Over the batteries of a combat robot, the flat top needs support, and two of these bars a year, both for one robot, give it. Each bridges two parallel cross beams of 25.4 square 6061 tube with 3.2 walls, each 536.2 long and held at its ends, whose facing sides are 254.6 apart and whose tops lie in the plane of the deck's underside; the bar's axis runs 100 from the robot's centre line, and the batteries fill the space out to 79 from that line and up to 8 below the deck. An opponent may drop 1,000 N on the middle of one bar, indoors and dry, and the deck must not reach the batteries.

The load case is a beam 254.6 long with 1,000 N at mid-span. I use the same 25.4 square 6061 tube as the cross beams, with 3.2 walls, so that the faces line up and the joint is a plain square butt weld.

The bending moment is 1,000 × 254.6 / 4 = 64 N m. On a section modulus of 1,876 mm³ that is 34 MPa, modest even for aluminium softened by welding. The bar sags 0.2 mm and the cross beams under its ends at most 0.7, together 0.9 against 8 mm of room. Its inner face lies 87.3 from the centre line, 8 clear of the batteries.

These sums are for a weight at rest. Let go just as it touches the deck, it counts double: 68 MPa and under 2 mm, which the bar still bears. A fall from a height strikes harder, and no sum here covers it. After one, take the deck off, lay a straightedge along the bar and along both cross beams, and look for cracks at the bar's welds. The beams may bend first, for the welds soften them just where the bar bears on them. A bent tube is cut out and replaced, and a cracked weld ground out and welded anew, before the next bout.

It is sawn square to 254.6. Welding both ends would seal the tube, and the trapped hot air would blow through the last of the bead. A 3 mm hole through both side walls at mid-length lets it out. The beads on the top faces are dressed flush, for the deck lies there.

CAD program (FreeCAD, mm):

```python
"""Deck bar, lying along x with its middle at the origin; z is up."""

import FreeCAD as App
import Part
from FreeCAD import Vector

TUBE, TUBE_WALL = 25.4, 3.2
BAY_Y = 140
DECK_BAR_L = 2 * BAY_Y - TUBE
VENT_D = 3
OUT = Vector(0, -1, 0)
VENT = (0, OUT, VENT_D, True)  # it lets the air out while a tube is welded shut
DECK_BAR = DECK_BAR_L, [VENT]


def square_bar(length, side):
    return Part.makeBox(length, side, side, Vector(-length / 2, -side / 2, -side / 2))


def drilled_tube(length, drillings):
    tube = square_bar(length, TUBE).cut(square_bar(length, TUBE - 2 * TUBE_WALL))
    for x, face, d, through in drillings:
        start = Vector(x, 0, 0) + face * (TUBE / 2)
        depth = TUBE if through else TUBE / 2
        tube = tube.cut(Part.makeCylinder(d / 2, depth, start, face * -1))
    return tube


result = drilled_tube(*DECK_BAR)
Part.show(result)
```
